A touch film with 80 points lies across the front of a robot hand, just below the fingers. Design the soft pad that covers it, passes pressure to it and gives grip on tools and boxes.

The film is 0.2 mm thick and lies in a recess 0.7 mm deep in a nylon shell. The recess will be cut to your outline. The film is glued to the shell, and the pad will be glued to the film. Measured from the hand's centre line (x) and the arm's face (z), the shell's front is bounded below by a line through x -41.5, z 125.8; -25.5, 127.6; 5.5, 128.7; 29, 129. Above, it ends along x -41.5, z 135.7; -22, 142.3; 5.5, 147.8; 33.5, 148.5. Keep at least 1 mm off both edges. The surface is curved across the hand and leans back toward the fingers. With y measured backward from the centre line, its level sections are superellipses of exponent 3.5, widest at y 6: at z 120 from x -51 to 50, with the front at y -23; at z 135 from x -50.4 to 47.5, with the front at y -21.5; at z 148 from x -49.5 to 44.9, with the front at y -17. The pad should stand slightly proud of the shell. Expect oily hands and tools, indoors. Quantity: 100 a year.

Oil and grip point to NBR, and a pad this shallow presses in a simple two-plate mould.

It is 0.9 mm thick: 0.5 mm fills the recess above the film, and 0.4 mm stands proud so that objects touch rubber before nylon. Both faces follow the shell's curve, so the thickness stays even over the whole film.

The outline is a smooth strip about 72 mm long that climbs with the shell's upper edge, from z 128.6 near the little finger to z 144.5 near the index. That covers most of the front and leaves more than 1 mm of shell all round. The edge runs straight in the mould's opening direction, and there are no holes or undercuts.

The model, in CadQuery:

```python
"""Knuckle pad."""

import math
import cadquery as cq

PALM_ROWS = [(56, -34, 34, -17, 17), (58, -36.7, 36.7, -20, 19), (64, -40, 39.5, -24.5, 21.5), (78, -45, 43.7, -28.5, 24.5), (90, -48, 46, -27.5, 25.5),
             (105, -50, 48.6, -24.5, 26), (120, -51, 50, -23, 26.5), (135, -50.4, 47.5, -21.5, 24.5), (148, -49.5, 44.9, -17, 22.3), (165, -48.5, 43.5, -13, 20)]
PALM_SEAM = 6
PALM_FULLNESS = 3.5
PAD_PROUD = 0.4
PAD_SUNK = 0.5
KNUCKLE_PAD = [(-40.3, 129.3), (-38, 132), (-29.5, 136.5), (-16, 140.7), (2, 143.5), (19.5, 144.5), (26.5, 144.1), (29.7, 142.5), (31, 138.5),
               (31.2, 134.3), (30.1, 132.2), (27, 131.5), (19.5, 131.2), (2, 130.7), (-17.5, 129.7), (-33.5, 128.6)]
FAR = 200


def section(z, x0, x1, y0, y1, mid, fullness):
    """A full oval, widest at y = mid."""
    x, half, edges = (x0 + x1) / 2, (x1 - x0) / 2, []
    for deep in (y1 - mid, y0 - mid):
        turns = [k * math.pi / 400 for k in range(401)]
        fine = [cq.Vector(x + half * math.copysign(abs(math.cos(t)) ** (2 / fullness), math.cos(t)),
                          mid + deep * (abs(math.sin(t)) ** (2 / fullness) if 0 < k < 400 else 0), z) for k, t in enumerate(turns)]
        run = [0]
        for a, b in zip(fine, fine[1:]):
            run.append(run[-1] + (b - a).Length)
        points = [fine[0]]
        for k in range(1, 12):
            s = run[-1] * k / 12
            i = max(j for j, r in enumerate(run) if r <= s)
            points.append(fine[i] + (fine[i + 1] - fine[i]) * ((s - run[i]) / (run[i + 1] - run[i])))
        points.append(fine[-1])
        ways = [cq.Vector(0, math.copysign(run[-1] / 12, way * deep), 0) for way in (1, -1)]
        edges.append(cq.Edge.makeSpline(points, tangents=ways, parameters=list(range(13)), scale=False))
    return cq.Wire.assembleEdges(edges)


def even(rows, count):
    """Rows at even steps, on curves that pass through the given ones and never overshoot them."""
    steps = [math.hypot(b[0] - a[0], max(abs(v - u) for u, v in zip(a[1:], b[1:]))) for a, b in zip(rows, rows[1:])]
    rates = [[(v - u) / h for u, v in zip(a, b)] for a, b, h in zip(rows, rows[1:], steps)]
    slopes = [rates[0], *([2 * p * q / (p + q) if p * q > 0 else 0 for p, q in zip(a, b)] for a, b in zip(rates, rates[1:])), rates[-1]]
    out = []
    for i in range(count):
        s, k = i * sum(steps) / (count - 1), 0
        while k < len(steps) - 1 and s > steps[k]:
            s, k = s - steps[k], k + 1
        t, h = s / steps[k], steps[k]
        out.append([(1 + 2 * t) * (1 - t) ** 2 * a + t * (1 - t) ** 2 * h * p + t * t * (3 - 2 * t) * b + t * t * (t - 1) * h * q
                    for a, b, p, q in zip(rows[k], rows[k + 1], slopes[k], slopes[k + 1])])
    return out


def skin(rows, mid, fullness, count):
    return cq.Solid.makeLoft([section(*row, mid, fullness) for row in even(rows, count)])


def palm_skin(depth=0.0):
    """The palm's outer body, or the body that lies this deep under it."""
    rows = []
    for k, row in enumerate(PALM_ROWS):
        a, b = PALM_ROWS[max(k - 1, 0)], PALM_ROWS[min(k + 1, len(PALM_ROWS) - 1)]
        lean = [min(math.hypot(1, (b[i] - a[i]) / (b[0] - a[0])), 1.25) for i in range(5)]
        rows.append((row[0] - abs(depth) / 4 * (k == 0) + abs(depth) / 4 * (k == len(PALM_ROWS) - 1),
                     *(row[i] + depth * lean[i] * (1 if i % 2 else -1) for i in range(1, 5))))
    return skin(rows, PALM_SEAM, PALM_FULLNESS, 22)


def layer(points, top, bottom):
    """What lies between two depths of the palm's skin, within an outline."""
    return (
        cq.Workplane("XZ")
        .spline(points, periodic=True, makeWire=True)
        .extrude(FAR)
        .intersect(palm_skin(top))
        .cut(palm_skin(bottom))
    )


result = layer(KNUCKLE_PAD, -PAD_PROUD, PAD_SUNK)
```
